- Hangs a hook or gripper under a load cell, inside a hoist's control handle.
- Datum: top of the handle, z downward negative.
- Load cell: M12 thread opening at z = −52, 14 mm deep. A safety nut, M12 and 14 mm high, sits just below it, above a floor at z = −69.
- The shaft is put in from below, through a bush of 12.1 mm bore at z = −268 to −252.
- Twist must not reach the cell: a 5 mm cross pin, fixed in this part, runs in slots 5.2 mm wide at z = −86.
- Tool: M16 thread, lock nut from z = −277, hook socket from z = −292. A 4 mm spring pin through the socket at z = −313 stops it unscrewing.
- Pull: 1.5 kN; 7 kN for an instant if the hook snags.
- 150 a year.

Everything above the tool thread must pass a 12.1 mm bush, so the shaft is 11.9 mm thick there and ends in M12. Below the bush it grows to M16. I turn it from bright 16 mm bar, 280 mm long, and zinc plate it.

The weakest section is at the cross pin's hole, which leaves about 53 mm² of steel. A snag gives 7,000 / 53 = 132 MPa, the rated load 28. Quenched and tempered 42CrMo4 has ample reserve for a part that people stand beside.

The M12 thread is 30 mm long: 12 mm in the cell, the rest for the safety nut. A 9.4 mm relief ends it.

The cross hole is reamed to 5.03 mm, so the pin slides in by hand and is bonded. The hole for the hook's pin is 5 mm, 1 mm over the pin: the thread carries the load and the pin only locks it.

The part in CadQuery (millimetres):

```python
"""Load shaft. Goes in from below, and is turned in the cell until its cross hole shows in the handle's slots at z = -86; the cross pin then slides in by hand."""

import math
import cadquery as cq

CENTRE_D, CENTRE_DEPTH = 4, 3.46  # centre hole, 60 degrees


def polar(radius, angle):
    return radius * math.cos(math.radians(angle)), radius * math.sin(math.radians(angle))


CELL_THREAD = 12
LOAD_D, LOAD_TOP, LOAD_NECK, LOAD_THREAD, LOAD_END = 16, -40, -70, -274, -320  # M16 tool thread
LOAD_BODY = 11.9
LOAD_RELIEF = 9.4
CROSS_PIN_D = 5
CROSS_PIN_Z = -86
HOOK_Z = -292
HOOK_AIM = 55
HOOK_PIN_Z = -21
HOOK_PIN_HOLE = 5

shaft = (
    cq.Workplane("XZ")
    .polyline([
        (0, LOAD_END),
        (LOAD_D / 2 - 1.5, LOAD_END),
        (LOAD_D / 2, LOAD_END + 1.5),
        (LOAD_D / 2, LOAD_THREAD),
        (LOAD_BODY / 2, LOAD_THREAD + 4),
        (LOAD_BODY / 2, LOAD_NECK - 4),
        (LOAD_RELIEF / 2, LOAD_NECK - 4),
        (LOAD_RELIEF / 2, LOAD_NECK),
        (CELL_THREAD / 2, LOAD_NECK),
        (CELL_THREAD / 2, LOAD_TOP - 1.3),
        (CELL_THREAD / 2 - 1.3, LOAD_TOP),
        (CENTRE_D / 2, LOAD_TOP),
        (0, LOAD_TOP - CENTRE_DEPTH),
    ])
    .close()
    .revolve(360, (0, 0), (0, 1))
)

cross_hole = (
    cq.Workplane("XZ", origin=(0, 0, CROSS_PIN_Z))
    .circle((CROSS_PIN_D + 0.03) / 2)
    .extrude(LOAD_BODY, both=True)
)

hook_pin_hole = (
    cq.Workplane(cq.Plane(origin=(0, 0, HOOK_Z + HOOK_PIN_Z), xDir=(0, 0, 1), normal=(*polar(1, HOOK_AIM + 90), 0)))
    .circle(HOOK_PIN_HOLE / 2)
    .extrude(LOAD_D, both=True)
)

result = shaft.cut(cross_hole).cut(hook_pin_hole)
```
